- Carries the far journal of a finger-turned lead screw, and takes its thrust in one direction.
- Journal: stainless steel, 3 mm diameter.
- Seat: a moulded plastic hole, 7.8 mm diameter and 4.5 deep, ending at a wall with a 5.8 mm hole. The bush must stay put in it.
- A steel washer, 5 mm outside and 2.2 bore, turns with the screw against the bush's outer end.
- Thrust towards the wall: 31 N in use, 100 N when someone winds onto a stop.
- It should turn lightly, as the fingers have only a 10 mm head to hold. No grease.
- Needed: 5,000 a year.

With no grease on a steel journal, the bush is acetal, turned from rod and reamed.

It is 7.9 mm across and knurled, so it presses into the 7.8 mm seat and grips. A 0.2 mm chamfer leads it in. It goes home against the wall, which takes the thrust, so the press fit only has to hold it in place. The bore is reamed to 3.2 mm because pressing closes it; what remains is a running fit on the 3 mm journal.

The washer turns on a raised hub, 4.3 mm across and 0.3 high. The small hub keeps the rubbing radius to about 1.9 mm: 0.2 x 1.9 x 31 = 12 N mm. Its face is 6.5 mm², which sees 5 MPa in use and 15 MPa at a stop. There is a hub at each end; the inner one stands in the wall's hole.

The model, in CadQuery:

```python
"""Far bush. Its outside has a straight knurl, which is not drawn; the crests stand 0.1 above the surface drawn, and crush as it goes in."""

import cadquery as cq

SEAT_D = 7.8
SEAT_L = 4.5
BUSH_D = SEAT_D + 0.1
BUSH_CHAMFER = 0.2
HUB_D, HUB_L = 4.3, 0.3  # a hub at each end; the outer one takes the thrust, and is small for a light turn
FAR_BUSH_BORE = 3.2
JOURNAL_CHAMFER = 0.15
bore = FAR_BUSH_BORE
hub_l = HUB_L

hub = cq.Workplane("XY", origin=(0, 0, -hub_l)).circle(HUB_D / 2).extrude(SEAT_L + 2 * hub_l)

result = (
    cq.Workplane("XY")
    .circle(BUSH_D / 2)
    .extrude(SEAT_L)
    .faces("<Z")
    .edges()
    .chamfer(BUSH_CHAMFER)
    .union(hub)
    .faces("<Z")
    .workplane()
    .cskHole(bore, bore + 2 * JOURNAL_CHAMFER, 90)
)
```
